- Protects a small display module when the toy it sits in falls from a table.
- The module is 31.5 × 33.7 mm. It hangs from its front glass, which is held only by adhesive tape, so nothing may push on it at rest.
- Behind it lies a flat floor, 0.7 mm from the module's back, in a pocket 32.3 × 34.7 mm whose centre is 0.1 mm below the module's.
- A window in that floor is 25 mm wide. It runs from 6.5 mm above the module's centre almost to the pocket's lower edge. Two flexes fold through it and must stay free.
- Laid in by hand, 50,000 a year.

The tape must carry no steady load, so the cushion has to be thinner than its gap. Foam 0.5 mm thick, stuck to the floor, leaves 0.2 mm in front of it. The module touches it only when a fall drives it back.

A full rectangle would cover the window and trap the flexes. I cut a U that is open at the bottom: a band 10 mm deep above the window, and a leg 3 mm wide on each side. That still puts about 450 mm² of foam behind the module.

The outline is 31 × 33 mm with 1 mm corners, at least 0.6 mm short of the pocket all round, so it drops in by hand without riding up a wall. It is a flat shape in soft polyurethane foam with an adhesive back, so it is die cut on its liner and needs no mould.

CAD program (CadQuery, mm):

```python
"""Display cushion. Soft foam round the window. It stands 0.2 off the display and only catches it in a fall, so the lens tape bears no steady load."""

import cadquery as cq

CUSHION_W = 31
CUSHION_L = 33
CUSHION_R = 1
CUSHION_T = 0.5
WINDOW_W, WINDOW_TOP = 25, 6.5  # in the floor of the display's pocket

window = (
    cq.Workplane("XY")
    .center(0, WINDOW_TOP - CUSHION_L / 2)
    .rect(WINDOW_W, CUSHION_L)
    .extrude(CUSHION_T)
)

result = (
    cq.Workplane("XY")
    .rect(CUSHION_W, CUSHION_L)
    .extrude(CUSHION_T)
    .edges("|Z")
    .fillet(CUSHION_R)
    .cut(window)
)
```
